Behind the driver's seat of a toy excavator, a cross piece joins the two side walls of the compartment and keeps them square. The walls are 2.5 mm thick and their inner faces are 32.5 mm apart. From the floor's upper face as datum, each wall has an upright slot 9.4 x 2.7 mm centred at 32 mm and a 2.2 mm hole at 24 mm for a tapping screw 2 mm thick and 8 mm long. The roof's underside is at 40 mm. Loads are a child's grip on the cab, and pupils fit the piece with a screwdriver and no glue. The yearly need is 20,000.

The piece spaces two walls and must hold them without glue, so it is a laser-cut rectangle of 2.5 mm plywood, 32.5 mm wide. At 40 mm high it fills the space from floor to roof, and both steady it.

One 9.5 mm tab on each side fits its slot with 0.1 mm of squeeze and sets the height. A tab can still slide out sideways, so a screw on each side draws the wall in.

A round pilot in the edge of a 2.5 mm sheet would need a separate drilling step. The laser cuts a slit from the edge instead, 1.5 mm wide and 6 mm deep, and the 2 mm thread bites into both its faces. The screw loses 2.5 mm of its length in the wall, so 5.5 mm enters the slit and its point doesn't bottom.

The part in build123d (millimetres):

```python
"""Cab back, drawn lying flat: x is the height above the floor's upper face, y runs from wall to wall."""

from build123d import *

T = 2.5                     # basswood plywood
LEAD_IN = 0.4               # on the corners of every tab
TAB = 9.5
SMALL_PILOT = 1.5
SLIT_L = 6
CAB_W = 70
CAB_H = 40
CAB_BACK_TAB = 32
CAB_BACK_SCREW = 24
COMPARTMENT_W = CAB_W / 2 - T
LEFT = (Align.MIN, Align.CENTER)
BOTH = (-1, 1)


def tabs(points, length, angle=0):
    """Each points along y, turned by that angle."""
    x, y = length / 2, T / 2
    with Locations(*[Location(p, angle) for p in points]):
        Polygon((-x, -y), (x, -y), (x, y - LEAD_IN), (x - LEAD_IN, y), (LEAD_IN - x, y), (-x, y - LEAD_IN), align=None)


def edge_tabs(xs, width, length):
    """Tabs on both side edges of a cross plate."""
    tabs([(x, (width + T) / 2) for x in xs], length)
    tabs([(x, -(width + T) / 2) for x in xs], length, 180)


def screw_slits(x, width):
    """A tapping screw bites into the two faces of each slit."""
    with Locations(*[(x, s * (width - SLIT_L) / 2) for s in BOTH]):
        Rectangle(SMALL_PILOT, SLIT_L, mode=Mode.SUBTRACT)


with BuildPart() as back:
    with BuildSketch():
        Rectangle(CAB_H, COMPARTMENT_W, align=LEFT)
        edge_tabs([CAB_BACK_TAB], COMPARTMENT_W, TAB)
        screw_slits(CAB_BACK_SCREW, COMPARTMENT_W)
    extrude(amount=T)

result = back.part
```
